- Turns a quarter turn and drives two flat rods in opposite directions, in handles for left- and right-hung doors alike.
- Datum: the turning axis, with depths from the housing's bearing boss, on which this part runs.
- Shaft: 8 mm square with 1.2 mm corners, ending 14.5 deep; an M4 screw with a 12 mm washer clamps this part on it.
- Rods: inner faces 9 mm from the axis on both sides, 3 mm thick. Windows 3.8 mm long and 5.5 mm wide at 6.28 mm pitch; their middles lie 5.2 to 6.5 deep, depending on the door.
- Case floor: 1.2 mm steel, its back 13.7 to 15 deep. It has a 14.2 mm bearing hole and two arcs of radius 10.7, for stopping the turn at 0 and 90 degrees.
- Torque: 4.7 N m in use, 7.6 N m against the stops.
- 50,000 openings; 50,000 pieces a year.

The windows' pitch of 6.28 mm is that of module 2. Ten tooth places give a pitch radius of 10 mm and a stroke of 15.7 mm in a quarter turn.

Only eight places ever meet a rod. The other two carry lugs of 10.5 mm radius, which run in the case's arcs and stop the turn. They lie on a diagonal of the square, so one part serves both hands.

The teeth are 3.4 mm wide and centred 5.8 mm deep. With the rods at either limit they stay at least 0.3 mm inside the windows. The root radius of 8.75 mm keeps the rods from closing in.

Hubs of 7 mm radius bear on the housing in front and in the case behind. The part is 15 mm long, so it fills the case's hole on the thickest door.

All this lies along one axis, so it is pressed and sintered steel, hardened for the teeth and stops, with zinc flake.

The part in FreeCAD (millimetres):

```python
"""Pinion, drawn in its place in the handle.

Z is the turning axis and points to the front. The housing's bearing boss lies at Z = -6.8, and depths run from there towards -Z.
"""

import FreeCAD as App
import Part
from FreeCAD import Vector
from math import acos, atan, cos, sin, sqrt, tan

DOOR_MIN, DOOR_MAX = 1, 2.15  # from a bare 1 mm door to a painted 2 mm one
SPIGOT = DOOR_MIN - 0.1  # the housing's spigot in the door's cutout, shorter than any door is thick
SET_BACK = DOOR_MAX - SPIGOT  # of case and rods on the thickest door
BEARING_Z = -6.8
TURN = 90
SHAFT_SQUARE = 8
SHOULDER_Z = BEARING_Z
ROD_X = 9
ROD_Z = -12
MODULE, TEETH = 2, 10
PITCH_R = MODULE * TEETH / 2
TIP_R, ROOT_R, TOOTH_W, BACKLASH, HUB_R = 11.8, 8.75, 3.4, 0.25, 7
LUG_R, LUG_W, LUG_CORNER, LUG_ANGLE = 10.5, 3.4, 0.6, 90 - TURN / 2  # the stops of the quarter turn
TOOTH_Z = ROD_Z - round(SET_BACK / 2, 1)  # the teeth stay inside the windows on any door
WINDOW_H = 3.8
CASE_T = 1.21
CASE_Z = -19.3
CASE_BACK = CASE_Z - CASE_T
PINION_END = CASE_BACK - SET_BACK


def upright_edges(box):
    return [e for e in box.Edges if e.BoundBox.ZLength > 1]


def socket(square, corner):
    """The hole for a shaft's square."""
    side = square + 0.1
    box = Part.makeBox(side, side, -PINION_END, Vector(-side / 2, -side / 2, PINION_END))
    return box.makeFillet(corner, upright_edges(box))


def pinion_hub():
    """The rear hub with its two stop lugs, which lie along a diagonal of the square, so that it serves either hand."""
    length = TOOTH_Z + TOOTH_W / 2 - PINION_END
    lugs = Part.makeBox(2 * LUG_R, LUG_W, length, Vector(-LUG_R, -LUG_W / 2, PINION_END))
    lugs = lugs.makeChamfer(LUG_CORNER, upright_edges(lugs))
    return Part.makeCylinder(HUB_R, length, Vector(0, 0, PINION_END)).fuse(lugs)


def pinion_wheel():
    """Involute teeth for rectangular windows, undercut for the windows' inner edges. The lugs stand in place of the two teeth that never mesh."""
    back = TOOTH_Z - TOOTH_W / 2

    def flank(r):
        pressure, past_edge = acos(min(PITCH_R / r, 1)), sqrt(max(r * r - ROD_X**2, ROD_X * (PITCH_R - ROD_X)))
        angle = (WINDOW_H - BACKLASH) / 2 / PITCH_R - max(tan(pressure) - pressure, atan(past_edge / ROD_X) - past_edge / PITCH_R)
        return Vector(r * cos(angle), r * sin(angle), back)

    upper = [flank(r) for r in (ROOT_R - 0.3, PITCH_R - 0.5, PITCH_R + 0.4, TIP_R - 0.7, TIP_R)]
    lower = [Vector(p.x, -p.y, p.z) for p in upper]
    outline = Part.Wire([
        Part.Arc(upper[0], upper[1], upper[2]).toShape(),
        Part.Arc(upper[2], upper[3], upper[4]).toShape(),
        Part.Arc(upper[4], Vector(TIP_R, 0, back), lower[4]).toShape(),
        Part.Arc(lower[4], lower[3], lower[2]).toShape(),
        Part.Arc(lower[2], lower[1], lower[0]).toShape(),
        Part.LineSegment(lower[0], upper[0]).toShape(),
    ])
    tooth = Part.Face(outline).extrude(Vector(0, 0, TOOTH_W))
    wheel = Part.makeCylinder(ROOT_R, TOOTH_W, Vector(0, 0, back))
    teeth = [
        tooth.rotated(Vector(0, 0, 0), Vector(0, 0, 1), k * 360 / TEETH)
        for k in range(TEETH)
        if k % (TEETH // 2)
    ]
    return wheel.multiFuse(teeth)


# front hub, which bears on the housing's boss
front_hub = Part.makeCylinder(HUB_R, SHOULDER_Z - TOOTH_Z, Vector(0, 0, TOOTH_Z))

pinion = (
    pinion_wheel()
    .fuse(front_hub)
    .fuse(pinion_hub())  # rear hub, which runs in the case
    .removeSplitter()
    .rotated(Vector(0, 0, 0), Vector(0, 0, 1), LUG_ANGLE)
    .cut(socket(SHAFT_SQUARE, 1.1))
)

result = pinion
Part.show(result)
```
